- Purpose: carries a tilting pump head, and spaces the plate above it from the plate below.
- Datum: where the tilt axis (y) crosses the upright spindle axis (z).
- Plates: lower at z −23, upper at z +20. M4 screws pass at (−5.5, −29.5) and (5.5, 29.5); 3 mm dowels sit at (5.5, −29.5) and (−5.5, 29.5) in the upper plate; the lower plate takes one, at (5.5, −29.5), under only two of the seven brackets.
- Head carrier: 50 mm wide along y, tilting 0 to 11° on two 4 mm pins, each 12 mm long.
- Spindle: a 36 mm cup turns up to z 14; above it an 11 mm neck ends at z 20 against a bearing's 12.5 mm inner ring, which turns with it, and an 8 mm shaft goes on through.
- Seven sets stand on an 80.5 mm radius, 51.4° apart.
- Hinge load up to 60 N over both pins, pulsing at 2 Hz. Position matters more than strength.
- 280 a year.

Hinge height and squareness set the stroke, so I mill the bracket from solid 6061-T6 instead of bending it. It is an inverted U, 43 mm high, 67 mm wide and 18 mm deep. At that depth neighbouring brackets clear each other by about 1.7 mm at their inner corners.

The legs are 8 mm thick and 51 mm apart, which leaves the carrier 0.5 mm on each side. The 4 mm web clears the turning cup by 2 mm, and its 13.5 mm hole keeps off the bearing's inner ring. Corners of 3.5 mm radius suit the cutter and stiffen the legs.

Screw and dowel share each leg, 5.5 mm to either side of the middle, so the hinge pin passes between them. Its hole is 3.98 mm for a press fit. Dowel holes are 5 mm deep from top and bottom.

CAD program (FreeCAD, mm):

```python
"""Hinge bracket."""

import FreeCAD as App
import Part
from FreeCAD import Vector

CLEAR = {3: 3.4, 4: 4.5, 5: 5.5, 6: 6.6}
BEARING_RING = 12.5
PRESS = 0.02  # how much smaller a hole is reamed for a pressed pin
HEAD_PLATE_Z = 287
HEAD_PLATE_T = 6
DOWEL_D = 3
DOWEL_L = 10
HINGE_Z = 316
PIN_D = 4
BRACKET_TOP, BRACKET_WEB, BRACKET_W, BRACKET_GAP, BRACKET_LEG = 20, 4, 18, 51, 8
HEAD_PLATE_TOP = HEAD_PLATE_Z + HEAD_PLATE_T
LEG_SCREWS = [(side * 5.5, side * (BRACKET_GAP + BRACKET_LEG) / 2) for side in (-1, 1)]
LEG_DOWELS = [(-x, y) for x, y in LEG_SCREWS]


def make_hinge_bracket():
    low, outside = HEAD_PLATE_TOP - HINGE_Z, BRACKET_GAP / 2 + BRACKET_LEG
    height = BRACKET_TOP - low
    bracket = Part.makeBox(BRACKET_W, 2 * outside, height, Vector(-BRACKET_W / 2, -outside, low))

    # gap between the legs, rounded where they meet the web
    gap_top = BRACKET_TOP - BRACKET_WEB
    gap = Part.makeBox(BRACKET_W, BRACKET_GAP, gap_top - low, Vector(-BRACKET_W / 2, -BRACKET_GAP / 2, low))
    corners = [
        e for e in gap.Edges
        if abs(e.CenterOfMass.x) < 1e-6 and abs(e.CenterOfMass.z - gap_top) < 1e-6
    ]
    bracket = bracket.cut(gap.makeFillet(3.5, corners))

    holes = [Part.makeCylinder(BEARING_RING / 2 + 0.5, height + 2, Vector(0, 0, low - 1))]
    for x, y in LEG_SCREWS:
        holes.append(Part.makeCylinder(CLEAR[4] / 2, height + 2, Vector(x, y, low - 1)))
    for x, y in LEG_DOWELS:
        for z, direction in ((BRACKET_TOP, Vector(0, 0, -1)), (low, Vector(0, 0, 1))):
            holes.append(Part.makeCylinder((DOWEL_D - PRESS) / 2, DOWEL_L / 2, Vector(x, y, z), direction))
    holes.append(
        Part.makeCylinder((PIN_D - PRESS) / 2, 2 * outside + 2, Vector(0, -outside - 1, 0), Vector(0, 1, 0))
    )
    return bracket.cut(holes).removeSplitter()


result = make_hinge_bracket()
Part.show(result)
```
